A hand-turned bevel pinion in a lathe chuck must stay put along its own axis while its teeth push it outward with about 25 N m / 6.6 mm × tan 31.5° × sin 12.7° = 0.5 kN, and this part holds it. The pinion turns in a 19 mm bore whose axis lies 17 mm in front of the chuck body's flat back, and has a groove 4.15 mm wide with a floor 14.6 mm across; 9.6 mm beside that axis, a hole runs in from the back across the groove, threaded M5 for the first 8 mm, then 4.2 mm wide to 25 mm depth. A flat flange later covers the back, dry chips and grease surround the part, and with two pinions in each of 1,000 chucks a year, 2,000 are needed.

The pinion has to turn freely while being held endways, so the screw is threaded only where the body is. Its first 6 mm are M5; the rest is a plain 4 mm pin, which leaves 0.15 mm of play in the groove and stands 0.3 mm clear of its floor. A thread there would scrape the groove.

The 23 mm length, started 0.5 mm below the back, carries the pin right across the groove and stops 1.5 mm short of the hole's full depth. The flange then covers the screw, so it can back out by only 0.5 mm and needs no other lock.

C45 bar is ample: even if one cross-section took the whole push, it would see 500 N / 12.6 mm² = 40 MPa. All round faces are turned in line from stock bar. A slot 0.8 mm wide and 1.5 mm deep takes a screwdriver without a head, which would not fit under the flange. A small chamfer leads the tip in.

CAD program (CadQuery, mm):

```python
"""Retaining screw."""

import cadquery as cq

EDGE = 0.5
RETAINER_D, RETAINER_THREAD_L, RETAINER_L, PIN_D = 5, 6, 23, 4  # M5 with a plain tip
DRIVER_SLOT_W, DRIVER_SLOT_DEPTH = 0.8, 1.5

screw = (
    cq.Workplane("XZ")
    .polyline([
        (0, 0),
        (RETAINER_D / 2, 0),
        (RETAINER_D / 2, RETAINER_THREAD_L - EDGE),
        (PIN_D / 2, RETAINER_THREAD_L),
        (PIN_D / 2, RETAINER_L - EDGE),
        (PIN_D / 2 - EDGE, RETAINER_L),
        (0, RETAINER_L),
    ])
    .close()
    .revolve(360, (0, 0), (0, 1))
)
driver_slot = cq.Workplane("XY").box(
    2 * RETAINER_D, DRIVER_SLOT_W, DRIVER_SLOT_DEPTH, centered=(True, True, False)
)

result = screw.cut(driver_slot)
```
